A folding knife needs one side wall that also locks the blade carrier open and holds it shut.

- Datum: pivot axis; X to the tail, Y to the spine.
- Handle outline: X -11.6 to 79.2, Y ±9.5, tail slanting 40° from X 63.
- Pivot: 3.97 mm shaft with a flat 1.65 toward the spine, corners R1.2; it must not turn.
- 2 mm pin at (-6, 0), 183 N. Sleeve ends 3.1 mm at (61, 5.6) and (75.5, -5.8).
- A spacer clamps the tail behind X 71.5.
- The tang runs 0.5 mm inside. Open, its 7.5° ramp faces the tail at X 5.6, Y -9.5 to -4.5. Lock load: 275 N along X.
- A 1.5 mm ball at (7.2, -7) stands 0.5 proud and presses on the tang with about 4 N. Shut, it sits in the rim of a 1.38 mm hole in the tang.
- Thumb at X 14: 5 to 15 N to unlock.
- A finger lands on the inner spine edge, X 0 to 16.
- Wet use; 2,000 a year.

One piece has to be both wall and spring, so it is laser-cut from 1.2 mm full-hard 301 strip, and its locating holes are finished by cutting tools.

A slit frees a leaf along the belly. The leaf is 5.6 mm deep in front and tapers to 3.6 at its root, near X 68, which keeps it soft: about 1.2 N/mm at the ball. Set 3.7 mm inward at the tip, it presses with 4.3 N when the ball rides on the tang. That puts 4.3 x 64/0.86 = 320 MPa in the root. The slit ends in a 1.6 mm radius.

Only the lowest 3 mm of the tip meets the ramp. The ball is pressed into a 1.46 mm hole, down to a step round a 1 mm pilot, which sets how far it stands out.

The price of the soft leaf is an unlocking force of 4.4 N, 0.6 short. A 0.6 mm bevel eases the spine for the finger.

CAD program (FreeCAD, mm):

```python
"""Lock liner."""

import FreeCAD as App
import Part
from FreeCAD import Vector
from math import asin, degrees, radians, sqrt, tan

LENGTH, HEIGHT = 91, 19
TOP = HEIGHT / 2
NOSE_X, NOSE_Y, NOSE_BACK, CORNER_R = -11.8, 3.3, 4.2, 2
TAIL_X, TAIL_R, TAIL_ANGLE = NOSE_X + LENGTH, 3.7, 40
SCREWS = [(61, 5.6), (TAIL_X - TAIL_R, TAIL_R - TOP)]
GAP = 0.5
LINER = 1.2
LANDING_FROM, LANDING_TO, LANDING, LANDING_R = 0.5, 16, 0.6, 1.8  # bevel where the finger lands
LIGHTENING, LIGHTENING_D = [(x, 2) for x in range(20, 51, 10)], 5  # holes in the liners
PIVOT = 4
KEY_FLAT = 1.65
KEY_PLAY = 0.05
KEY_HOLE_R = 0.8
SLEEVE_HOLE = 3.145
PIN_ORBIT = 6
PIN_HOLE = 2.02
LOCK_X = 5.6
LOCK_FACE, LOCK_RELIEF = 3, 0.7
LEAF_ROOT, LEAF_TOP, SLIT, TIP_GAP = 68, -3.9, 1.2, 2
LEAF_TAPER = 2
LEAF_BEND = 56  # set ahead of the root, so that the pressed leaf doesn't bow into the carrier
BALL_D, BALL_HOLE, BALL_PILOT, BALL_PROUD, BALL_AT = 1.5, 1.46, 1, 0.5, (7.2, -7)  # low, as the leaf holds it only lengthwise
DETENT_D = 1.38
BALL_SEAT = BALL_D / 2 - BALL_PROUD + sqrt(BALL_D**2 - BALL_PILOT**2) / 2  # the ball is pressed down onto this step
BALL_SINK = BALL_D / 2 - sqrt(BALL_D**2 - DETENT_D**2) / 2
BALL_LIFT = GAP - BALL_PROUD + BALL_SINK  # of the leaf at the ball, with the knife shut
LEAF_CLOSED = degrees(asin(BALL_LIFT / (LEAF_BEND - BALL_AT[0])))


def rounded(corners):
    """A plate through corners (x, y, radius)."""
    points = [Vector(x, y, 0) for x, y, r in corners]
    shape = Part.Face(Part.makePolygon(points + points[:1])).extrude(Vector(0, 0, LINER))
    for x, y, r in corners:
        if r:
            middle = Vector(x, y, LINER / 2)
            edge = min(shape.Edges, key=lambda e: e.CenterOfMass.distanceToPoint(middle))
            shape = shape.makeFillet(r, [edge])
    return shape


def handle_outline():
    slope = tan(radians(TAIL_ANGLE))
    point = SCREWS[1][0] + TAIL_R / tan(radians(TAIL_ANGLE / 2))
    return rounded([(NOSE_X, NOSE_Y, CORNER_R), (NOSE_X + NOSE_BACK, -TOP, CORNER_R),
                    (point, -TOP, TAIL_R), (point - HEIGHT / slope, TOP, CORNER_R), (NOSE_X + NOSE_BACK, TOP, CORNER_R)])


def liner_holes():
    holes = [(x, y, SLEEVE_HOLE) for x, y in SCREWS]
    holes += [(-PIN_ORBIT, 0, PIN_HOLE)]
    holes += [(x, y, LIGHTENING_D) for x, y in LIGHTENING]
    return [Part.makeCylinder(d / 2, LINER, Vector(x, y, 0)) for x, y, d in holes]


def landing_bevel():
    """What a 90 degree cutter takes from the spine."""
    y = TOP + LANDING_R - LANDING
    tip_r = LANDING_R - LINER
    section = Part.makePolygon([
        Vector(LANDING_FROM, y - tip_r, 0),
        Vector(LANDING_FROM, y + tip_r, 0),
        Vector(LANDING_FROM, y + LANDING_R, LINER),
        Vector(LANDING_FROM, y - LANDING_R, LINER),
        Vector(LANDING_FROM, y - tip_r, 0),
    ])
    middle = Part.Face(section).extrude(Vector(LANDING_TO - LANDING_FROM, 0, 0))
    ends = [Part.makeCone(tip_r, LANDING_R, LINER, Vector(x, y, 0)) for x in (LANDING_FROM, LANDING_TO)]
    return middle.multiFuse(ends)


def lock_outline():
    """The lock liner with the slit that frees its leaf; only the lowest part of the tip meets the tang."""
    front, end, step = LOCK_X - TIP_GAP, LEAF_ROOT + 2 * SLIT, LOCK_FACE - TOP
    low, high = LEAF_TOP - LEAF_TAPER, LEAF_TOP + SLIT
    slit = rounded([(front, -TOP - 1, 0), (LOCK_X, -TOP - 1, 0), (LOCK_X, step, 0), (LOCK_X + LOCK_RELIEF, step + 1, 0),
                    (LOCK_X + LOCK_RELIEF, LEAF_TOP, 1), (LEAF_ROOT, low, 0), (end, low, 0), (end, high, 0), (front, high, 2)])
    slit_end = Part.makeCylinder((high - low) / 2, LINER, Vector(end, (low + high) / 2, 0))
    return handle_outline().cut(slit).cut(slit_end)


def key_hole():
    """The pivot's round with one flat."""
    flat = KEY_FLAT + KEY_PLAY
    beyond = Part.makeBox(2 * PIVOT, PIVOT, LINER, Vector(-PIVOT, flat, 0))
    shape = Part.makeCylinder(PIVOT / 2, LINER).cut(beyond)
    corners = [e for e in shape.Edges
               if abs(e.CenterOfMass.z - LINER / 2) < 1e-4 and abs(e.CenterOfMass.y - flat) < 1e-4]
    return shape.makeFillet(KEY_HOLE_R, corners)


def leaf_place(shape):
    """From the flat to the leaf as it sits in the closed knife."""
    return shape.rotated(Vector(LEAF_BEND, 0, 0), Vector(0, 1, 0), LEAF_CLOSED)


tip = LOCK_X - TIP_GAP / 2
zone = Part.makeBox(LEAF_BEND - tip, LEAF_TOP + HEIGHT, LINER, Vector(tip, -HEIGHT, 0))
ball_pilot = Part.makeCylinder(BALL_PILOT / 2, LINER, Vector(*BALL_AT, 0))
flat = lock_outline().cut(key_hole()).cut(liner_holes()).cut(ball_pilot)

# the leaf's outline is tilted, but its walls stay upright
leaf_face = leaf_place(min(flat.common(zone).Faces, key=lambda f: f.CenterOfMass.z))
leaf = leaf_face.extrude(Vector(0, 0, LINER))

ball_hole = leaf_place(Part.makeCylinder(BALL_HOLE / 2, 2 * BALL_SEAT, Vector(*BALL_AT, LINER - BALL_SEAT)))

result = (
    flat.cut(zone)
    .fuse(leaf)
    .removeSplitter()
    .cut(ball_hole)
    .cut(landing_bevel())
    .removeSplitter()
)
Part.show(result)
```
